Backbone of a robot's lifting torso. Positions are sideways from the middle / height in mm, lift lowest.

- Guide carriages, 34 wide: centres ±48 / 270 and 480, M4 at 26 x 26.
- Lift nut: M6 at ±18 / 478 and 492.
- Arm posts: ±125.5 / 732, M6 at 22 x 22. Neck bar: M6 at ±11 / 762.
- Computers: ±60 / 862, M4 at 75 x 75.
- Side frames: inner faces at ±182, M6 from the side at 668, 692, 823, 847.
- Small units: M4 at ±50 / 712, ±35 / 655 and 535, 91 / 682 and 698; M5 at −79 / 910; three M3 on a 50 circle round 0 / 590.
- Cable grommet, 32: 77 / 752.
- Rubber stop, 20 across: top at 0 / 187.
- Below 640 it passes inside a sleeve, 240 clear.
- Load: 120 N m pitching forward, 400 N down.
- 25 yearly.

Nearly everything fastens to one plane, so one flat plate holds all the positions without joints. It is 12.7 mm 6061-T6, cut by laser, then drilled and tapped. The thickness also takes M6 threads in the side edges, with over 3 mm of metal on each side.

The lower part is 136 mm wide, just past the guide carriages, and runs inside the sleeve. The wings that reach the side frames start at 655 mm, 15 mm above it. The foot narrows to 40 mm where it meets the rubber stop.

The pitching moment is greatest at the upper guide carriages and fades toward the lower ones. The weak section is beside the 70 mm wide window between them: at a height of 430 mm, 120 x 160 / 210 = 91 N m acts on 66 mm of plate. That gives 91,000 / (66 x 12.7² / 6) = 51 MPa, far below the alloy's yield.

Four more windows are cut in the wings and behind the computers.

The model, in build123d:

```python
"""Carriage plate. The torso's backbone: x points to the robot's left, y up from the floor, and z forward from the face on the guide carriages."""

import math
from types import SimpleNamespace
from build123d import *

HIGH = (Align.CENTER, Align.CENTER, Align.MAX)
FLIP = Rot(180, 0, 0)
CLEAR = {2: 2.4, 2.5: 2.9, 3: 3.4, 4: 4.5, 5: 5.5, 6: 6.6, 8: 9}  # clearance holes, ISO 273
PITCH = {2: 0.4, 2.5: 0.45, 3: 0.5, 4: 0.7, 5: 0.8, 6: 1, 8: 1.25}  # coarse threads, ISO 261


def grid(dx, dy, x=0, y=0):
    """The corners of a rectangle about (x, y)."""
    return [(x + i * dx / 2, y + j * dy / 2) for i in (-1, 1) for j in (-1, 1)]


SOCKET = 41
POST = 40
ARM_BOARD_PCD = 50
PAN_Z = 845
NECK_H = 115
NECK_FLOOR = 22
CHASSIS_Z = 157.5
CHASSIS_T = 9.53
CHASSIS_TOP = CHASSIS_Z + CHASSIS_T
RAIL = SimpleNamespace(length=780, z=605, high=15, pitch=60, screw=4, sink=5.3, top=28, gap=4.3, car=(61.4, 34), holes=(26, 26), deep=5)
RAIL_Y = 48
CAR_Z = (270, 480)
CARRIAGE_T = 12.7
BUFFER = 20
NUT_Z = 470
NUT_BLOCK, NUT_BLOCK_SCREWS = (56, 30), grid(36, 14)
CHAIN_Y = 85
CHAIN_SCREWS = [(-8, 6), (8, 6)]
PULLEY_W = 9.8
PULLEY_AT = (-19, -84)
CORD_Z = (960, 910)
WALL = 3
TORSO_W = 386
TORSO_DRAFT = 3
LEAN = math.tan(math.radians(TORSO_DRAFT))
SHOULDER_Y = 125
SHOULDER_Z = 732
SPINE_W, WING, CARRIAGE_TOP, CARRIAGE_LEAD_HOLE = 130, (655, 860), 930, 32
FRAME_T = 4.76
FRAME_BEND_X = 63
FRAME_SCREW_Z = (668, 692, 823, 847)
POST_SCREWS = grid(22, 22)
POST_Y = SHOULDER_Y + (SOCKET - POST) / 2
NECK_BAR = (40, 20)
NECK_BAR_Z = PAN_Z - NECK_H + NECK_FLOOR
NECK_BAR_SCREW_Y = 11
COMPUTER_Y = 60
COMPUTER_Z = 862
VESA = 75
TORSO_UNITS = {"Network switch": ((110, 60, 26, 100, 4), 712), "Terminal block": ((80, 26, 22, 70, 4), 655), "Camera adapter": ((80, 26, 22, 70, 4), 535)}
HEAD_BOARD_Z = 590
CHAIN_TOP = (CHAIN_Y, 690)
CARRIAGE_LEADS = (CHAIN_TOP[0] - 8, CHAIN_TOP[1] + 62)


def ring_of(radius, count, start=0):
    """Points evenly spaced on a circle."""
    return [(radius * math.cos(a), radius * math.sin(a)) for a in (math.radians(start + k * 360 / count) for k in range(count))]


def facing(point, way):
    """A place whose z axis points that way."""
    return Location(Plane(origin=point, z_dir=way))


def flat(points, z=0, down=False):
    """Places on a level face, which looks up or down."""
    return [Pos(x, y, z) * Rot(180 * down, 0, 0) for x, y in points]


def outline(*points, plane=Plane.XY, broken=chamfer):
    """A polygon; a third number chamfers (or rounds) that corner."""
    with BuildSketch() as sketch:
        Polygon(*[p[:2] for p in points], align=None)
        for p in points:
            if len(p) > 2:
                broken(sketch.vertices().sort_by_distance((*p[:2], 0))[0], p[2])
    face = sketch.sketch.face()
    return plane * (face if face.normal_at().Z > 0 else -face)


def holes(places, d, depth=None):
    """Plain holes down from each place."""
    with Locations(*places):
        if depth:
            Cylinder(d / 2, depth, align=HIGH, mode=Mode.SUBTRACT)
        else:
            Hole(d / 2)


def tapped(places, d, depth):
    """Blind threads, with the tap drill two pitches deeper."""
    holes(places, d, depth)
    holes(places, d - PITCH[d], depth + 2 * PITCH[d])


def controller_posts(z=0):
    return flat(ring_of(ARM_BOARD_PCD / 2, 3, 30), z)


def case_screws(case):
    return flat([(0, -case[3] / 2), (0, case[3] / 2)], 3)


def side_y(width, inset, x):
    """How far the side of the torso or a sleeve lies from the middle, at x."""
    return width / 2 - abs(x) * LEAN - inset * math.hypot(1, LEAN)


def frame_y():
    """The inner face of a side frame."""
    return side_y(TORSO_W, WALL, FRAME_BEND_X) - FRAME_T


def chain_top():
    return Pos(*CHAIN_TOP, 0) * FLIP * Rot(0, 0, -90)


def torso_units():
    return [(name, case, Pos(0, z, CARRIAGE_T) * Rot(0, 0, -90)) for name, (case, z) in TORSO_UNITS.items()]


def carriage_holes():
    """The screws that pass through the carriage plate, by what they hold."""
    return SimpleNamespace(
        cars=[p for z in CAR_Z for s in (-1, 1) for p in grid(*RAIL.holes, s * RAIL_Y, z)],
        nut=[(y, NUT_Z + NUT_BLOCK[1] / 2 + z) for y, z in NUT_BLOCK_SCREWS],
        posts=[(s * POST_Y + y, SHOULDER_Z + z) for s in (-1, 1) for y, z in POST_SCREWS],
        neck=[(s * NECK_BAR_SCREW_Y, NECK_BAR_Z + NECK_BAR[1] / 2) for s in (-1, 1)],
        computers=[p for s in (-1, 1) for p in grid(VESA, VESA, s * COMPUTER_Y, COMPUTER_Z)])


half, edge, bottom, at = SPINE_W / 2, frame_y(), CHASSIS_TOP + BUFFER, carriage_holes()
side = [(20, bottom, 5), (half + 3, CAR_Z[0] - 28, 10), (half + 3, WING[0] - 40, 20), (half + 40, WING[0], 20), (edge, WING[0]), (edge, WING[1]), (110, CARRIAGE_TOP, 15)]
with BuildPart() as plate:
    with BuildSketch():
        add(outline(*side, *[(-y, *rest) for y, *rest in side[::-1]], broken=fillet))
        for y, z, wide, high in [(0, 375, 70, 140), *[(s * y, z, w, h) for s in (-1, 1) for y, z, w, h in ((COMPUTER_Y, COMPUTER_Z, 50, 90), (136, 800, 46, 56))]]:
            with Locations((y, z)):
                RectangleRounded(wide, high, 15, mode=Mode.SUBTRACT)
        with Locations(CARRIAGE_LEADS):
            Circle(CARRIAGE_LEAD_HOLE / 2, mode=Mode.SUBTRACT)
    extrude(amount=CARRIAGE_T)
    holes(flat(at.cars + at.computers), CLEAR[4])
    holes(flat(at.nut + at.posts + at.neck), CLEAR[6])
    holes([place * p for _, case, place in torso_units() for p in case_screws(case)] + [chain_top() * p for p in flat(CHAIN_SCREWS)], 4)
    holes(flat([(PULLEY_AT[1] + PULLEY_W / 2, CORD_Z[1])]), 5)
    tapped([Pos(0, HEAD_BOARD_Z, CARRIAGE_T) * p for p in controller_posts()], 3, 7)
    tapped([facing((s * edge, z, CARRIAGE_T / 2), (s, 0, 0)) for s in (-1, 1) for z in FRAME_SCREW_Z], 6, 12.5)

result = plate.part
```
